Two folding propeller blades of a drone are carried by a bar on the motor. From the rotor axis, the motor offers a flat face 33 mm across, a centring head 16 mm across and 2.5 mm high, and M3 threads at (±11.7, ±4.3) mm. The blades' upright pins are 10.04 mm thick where the bar holds them, at ±32 mm, with 13 mm heads below; 22 mm washers lie on top. At 3,600 rpm each blade pulls outward with 2.8 kN, shared with a second bar whose middle is 20 mm higher. Each blade also lifts with 100 N, centred 292 mm beyond its pin. Peak torque is 8.8 N m. The hub works in spray. Make 4,000 a year.

Half the pull is 1.4 kN. Lift adds to it: 100 N x 292 mm, held by two bars 20.3 mm apart, is another 1.4 kN of tension in the lower one. The weakest section is beside the centre hole, where a bar 22 mm wide and 6 mm thick keeps 36 mm². That makes about 80 MPa, well within 6061-T6.

The bar is laser-cut from plate. The holes that locate something are reamed afterwards, as a laser's edge is too rough for them: 10 mm for the pressed pins, and 16.05 mm for the centring head, which keeps the propeller on its axis. Four 3.3 mm holes take the screws. The width matches the 22 mm washers. At 84 mm long, the bar leaves 5 mm of metal beyond each pin hole, and its corners are cut off.

The part in CadQuery (millimetres):

```python
"""Lower hub bar."""

from math import cos, radians, sin
import cadquery as cq

BOTH = (-1, 1)


def polar(r, angle):
    return r * cos(radians(angle)), r * sin(radians(angle))


BELL_SCREWS = [polar(12.5, a) for a in (20, 160, 200, 340)]
PIVOT_R = 32
BAR_T = 6
BAR_W = 22
BAR_L = 84
PIVOT_D = 10


def hub_bar():
    return (
        cq.Workplane("XY")
        .box(BAR_L, BAR_W, BAR_T, centered=(True, True, False))
        .edges("|Z")
        .chamfer(5)
        .edges("|Z")
        .fillet(2)
    )


bar = (
    hub_bar()
    .faces(">Z")
    .workplane(origin=(0, 0, BAR_T))
    .pushPoints([(s * PIVOT_R, 0) for s in BOTH])
    .hole(PIVOT_D)
    .faces(">Z")
    .workplane(origin=(0, 0, BAR_T))
    .pushPoints(BELL_SCREWS)
    .hole(3.3)
    .faces(">Z")
    .workplane(origin=(0, 0, BAR_T))
    .hole(16.05)
)

result = bar
```
